At the tail of a small quadcopter, a buzzer and a radio antenna have to be held without screws and survive crashes. Positions are from the craft's centre, y forward, z up from the ground.

- Floor plate: top at z 2.6, underside at 1.1, ending at y -36.3.
- Round post, 3.5 mm, upright at y -33.6. Above z 8.6 it belongs to another holder.
- Buzzer: 9 mm across, 4.2 high, standing on the floor at y -26.7, where a 2.6 mm hole in the floor lets its sound out. Its two pins are 4 mm apart across the craft, rise 1.2 mm above it and carry wires.
- Antenna: a bar 13.4 x 2.3 x 2.3 mm lying across the craft at y -38.7, z 3.7, with a 3 x 2.3 mm stem rising from its middle.
- The control board's edge comes back to y -20.4.
- Parts held weigh about 1 g in all.
- 3,000 a year.

Elastic grip replaces screws here, so the material is TPU. Measured at mid-height, every seat is slightly small: 3.3 mm on the 3.5 mm post, 8.7 on the 9 mm buzzer, and 2.1 across the 2.3 mm antenna.

All the seats open downward. Buzzer and antenna push in from below, the whole piece then slides down the post, and the floor closes the buzzer's cup. It also means that one core can form every seat in a straight-pull mould, which suits 3,000 a year. Straight walls would drag along the steel, so they lean by at least 0.5° along the pull, and by 3° at the open ends of the antenna's slot, where core and cavity slide together. Only the slit on top is straight, as it is just 0.25 mm deep. Over the post hole's 6 mm, 0.5° changes the diameter by 0.1 mm, so a hole that is 3.3 mm at mid-height stays tight throughout.

The cup is 11 mm across at the floor, which leaves a wall of about 1.13 mm and 0.8 mm to the control board. Its roof is 1.8 mm thick with a slot for the pins, so they and their solder stand protected inside it. Behind the floor plate the antenna block hangs down to z 1.1, level with the plate's underside, so its walls reach 1.45 mm below the bar. The floor ends short of the antenna, and between plain walls only the 0.2 mm grip would keep it from dropping out in a crash. The rear wall therefore has a lip 0.5 mm proud just under the bar.

To get past the lip, the bar must bend that wall back by 0.5 mm. The wall is 11.3 mm wide, about 1.3 thick and free for 2.6, so in a soft TPU of 30 MPa this takes about 5 N. The lip's upper face falls 0.3 mm over its 0.5, which makes that about 8 N downward. The antenna weighs 0.4 g and pulls with 4 N at 1,000 g.

The front wall has no lip. In the mould it stands between the core and the steel that forms the face above the floor, so it couldn't bend clear. The rear wall is free once the cavity has lifted off, and TPU stretches enough for its lip to come off the core and to let the antenna in.

CAD program (CadQuery, mm):

```python
"""Tail mount. Buzzer cup, post boss and the block that grips the receiver's antenna."""

import math
import cadquery as cq

PLATE_T = 1.5
BUTTON_H = 1.1
FLOOR_Z = BUTTON_H + PLATE_T  # upper face of the bottom plate
POST_Y = -33.6
POST_D = 3.5
TAIL = [(8.5, -13.3, 2), (8.5, -20, 1), (5.8, -21.8, 1), (5.2, -28.5, 6), (3.2, -34.8, 1.5), (0, -36.6, 2)]
BUZZER_Y, SOUND_HOLE = -26.7, 2.6
CUP_D, CUP_TOP, CUP_EDGE = 11, 8.6, 1.6  # the two mounts meet on the post at the cup's top
BUZZER_D, BUZZER_H, BUZZER_GRIP = 9, 4.2, 0.3
BUZZER_PITCH = 4
PIN_SLOT_W = 1.8
SLEEVE_D = 5.2
POST_GRIP = 0.2
POST_BOSS_D = 6.2
NECK_W = 4.8
MOUNT_DRAFT, SHUT_OFF = 0.5, 3  # degrees along the pull, and where core and cavity slide together
T_BLOCK = [(NECK_W / 2, -34.9, 0.4), (5.2, -35.3, 0.8), (5.8, -36.6, 0.8), (5.8, -40.8, 0.5), (0, -41.5, 20)]
T_BLOCK_TOP, T_BLOCK_EDGE, T_SLIT = 6.5, 0.3, 0.25
T_Y = -38.7
T_Z = 3.7
T_BAR = 13.4
T_BODY = 2.3
T_STEM_W = 3
T_LIP, T_LIP_FALL = 0.5, 0.3  # the lip under the bar, and how far its upper face slopes down so that it comes off the core


def outline(workplane, corners):
    """Closed lines through corners (x, y, radius), each rounded by its radius. The first corner is sharp."""
    points = [cq.Vector(c[0], c[1]) for c in corners]
    path = workplane.moveTo(points[0].x, points[0].y)
    for k in range(1, len(corners)):
        point, radius = points[k], sum(corners[k][2:])
        if not radius:
            path = path.lineTo(point.x, point.y)
            continue
        back, on = (points[k - 1] - point).normalized(), (points[(k + 1) % len(points)] - point).normalized()
        half = back.getAngle(on) / 2
        start, end = (point + way * (radius / math.tan(half)) for way in (back, on))
        middle = point + (back + on).normalized() * (radius / math.sin(half) - radius)
        path = path.lineTo(start.x, start.y).threePointArc((middle.x, middle.y), (end.x, end.y))
    return path.close()


def flipped(corners):
    return [(-x, *rest) for x, *rest in reversed(corners)]


def symmetric(half):
    return half + flipped([c for c in half if c[0]])


def turned(y, profile):
    """A section (radius, height) in the XZ plane, revolved about the upright axis at y."""
    return outline(cq.Workplane("XZ", origin=(0, y, 0)), profile).revolve(360, (0, 0), (0, 1))


def lean(rise, angle=MOUNT_DRAFT):
    """How far a drafted wall leans over that height."""
    return rise * math.tan(math.radians(angle))


def block_plan(z):
    """The block's outline at a height. It shrinks upward around the antenna: by the shut-off's angle at its ends, by more than 1 degree elsewhere."""
    size = 1 - lean(z - BUTTON_H, SHUT_OFF) / T_BLOCK[2][0]
    corners = [(size * x, T_Y + size * (y - T_Y), size * r) for x, y, r in [(NECK_W / 2, BUZZER_Y, 0), *T_BLOCK]]
    return outline(cq.Workplane("XY", origin=(0, 0, z)), symmetric(corners)).val()


def tail_mount_rooms():
    """Seats of the buzzer, the post and the antenna, all open below and wider there, so that they draw off one core."""
    under, over, height = T_Z - T_BODY / 2, T_Z + T_BODY / 2, CUP_TOP - FLOOR_Z
    seat = lambda z: (T_BODY - POST_GRIP) / 2 + lean(T_Z - z)
    side = [(T_Y + seat(BUTTON_H), BUTTON_H), (T_Y + seat(CUP_TOP), CUP_TOP), (T_Y - seat(CUP_TOP), CUP_TOP), (T_Y - seat(under), under),
            (T_Y - seat(under) + T_LIP, under - T_LIP_FALL), (T_Y - seat(BUTTON_H), BUTTON_H)]
    rear = [(T_BAR / 2, 0), (T_BAR / 2, over), (T_STEM_W / 2 + lean(T_BLOCK_TOP - over), over), (T_STEM_W / 2, T_BLOCK_TOP)]
    # the antenna's slot with its lip, then cut to the antenna's T
    rooms = outline(cq.Workplane("YZ"), side).extrude(T_BAR, both=True)
    rooms = rooms.intersect(outline(cq.Workplane("XZ"), symmetric(rear)).extrude(-2 * T_Y))
    for y, d, h in ((BUZZER_Y, BUZZER_D - BUZZER_GRIP, BUZZER_H), (BUZZER_Y, SOUND_HOLE, height), (POST_Y, POST_D - POST_GRIP, height)):
        cone = cq.Solid.makeCone(d / 2 + lean(h / 2), d / 2 - lean(h / 2), h, cq.Vector(0, y, FLOOR_Z))  # to size at mid-height
        rooms = rooms.union(cq.Workplane(obj=cone))
    wide = PIN_SLOT_W + 2 * lean(height)
    pin_slot = (
        cq.Workplane("XY", origin=(0, BUZZER_Y, FLOOR_Z))
        .slot2D(BUZZER_PITCH + wide, wide)
        .workplane(offset=height)
        .slot2D(BUZZER_PITCH + PIN_SLOT_W, PIN_SLOT_W)
        .loft()
    )
    return rooms.union(pin_slot)


flare = (POST_BOSS_D - SLEEVE_D) / 2
block = cq.Workplane(obj=cq.Solid.makeLoft([block_plan(z) for z in (BUTTON_H, T_BLOCK_TOP)]))
block = block.faces(">Z").edges().fillet(T_BLOCK_EDGE)
# Room for the floor plate: the block hangs down only behind it
floor_room = outline(
    cq.Workplane("YZ"), [(TAIL[-1][1] - lean(FLOOR_Z), 0), (TAIL[-1][1], FLOOR_Z), (0, FLOOR_Z), (0, 0)]
).extrude(CUP_D, both=True)
slit = cq.Workplane("XY", origin=(0, T_Y, T_BLOCK_TOP - T_SLIT)).box(T_BAR, T_SLIT, T_SLIT, centered=(True, True, False))
cup = turned(BUZZER_Y, [(0, FLOOR_Z), (CUP_D / 2, FLOOR_Z), (CUP_D / 2 - lean(CUP_TOP - FLOOR_Z), CUP_TOP, CUP_EDGE), (0, CUP_TOP)])
boss = turned(POST_Y, [(0, FLOOR_Z), (POST_BOSS_D / 2, FLOOR_Z), (POST_BOSS_D / 2 - lean(CUP_TOP - 2 * flare - FLOOR_Z), CUP_TOP - 2 * flare, 1),
                       (SLEEVE_D / 2, CUP_TOP), (0, CUP_TOP)])

result = block.cut(floor_room).cut(slit).union(cup).union(boss).cut(tail_mount_rooms())
```
